A copper electrode holder is screwed up against a steel block from below, and the two must stay apart electrically (12 V, pulses of 5 kA in the copper). Each M3 screw needs something round it that insulates it from the holder and also locates the holder sideways.

From the holder's underside upward: the holder is 12 thick with a reamed 5 mm hole, then comes a 2 mm insulating plate with a 5.1 mm hole, then the steel block with a reamed 5 mm recess 4 deep, and the M3 thread beyond. A washer, 7 outside and 3.2 inside, lies under the screw's head. Two of these sit side by side on each holder, 10 mm apart, and there are two holders. That makes 240 a year.

One piece can do both jobs if it is stiff enough to act as a dowel. Phenolic laminate rod is, and it turns well in light cuts. A soft plastic would creep under the screw.

The shank is 4.98 mm, a sliding fit in both reamed holes. It is 17 mm long: 12 through the holder, 2 through the plate and 3 into the steel, where 1 mm stays free so that it never bottoms. With two sleeves per holder, the holder can neither shift nor turn.

The 3.2 mm bore clears the M3 screw and leaves a wall of 0.9 mm, ample for 12 V. A flange of 8 x 1.5 mm keeps the 7 mm washer off the copper all round. If the screw pulls with 1.5 kN, the washer presses the flange with about 50 MPa, which laminate stands. The tip is chamfered so that it finds the recess.

The model, in CadQuery:

```python
"""Insulating sleeve."""

import cadquery as cq

SLIP = 0.02
INSULATOR_T = 2
HOLDER_ARM = 12
SLEEVE_D = 5
SLEEVE_FLANGE_T = 1.5
SLEEVE_IN = 3
SLEEVE_L = HOLDER_ARM + INSULATOR_T + SLEEVE_IN


def turned(*outline):
    """Revolves an outline of (diameter, z) about Z."""
    return (
        cq.Workplane("XZ")
        .polyline([(d / 2, z) for d, z in outline])
        .close()
        .revolve(360, (0, 0), (0, 1))
    )


# also dowels the holder to its block
sleeve = turned(
    (3.2, -SLEEVE_FLANGE_T),
    (8, -SLEEVE_FLANGE_T),
    (8, 0),
    (SLEEVE_D - SLIP, 0),
    (SLEEVE_D - SLIP, SLEEVE_L - 0.3),
    (SLEEVE_D - 0.6, SLEEVE_L),
    (3.2, SLEEVE_L),
)

result = sleeve
```
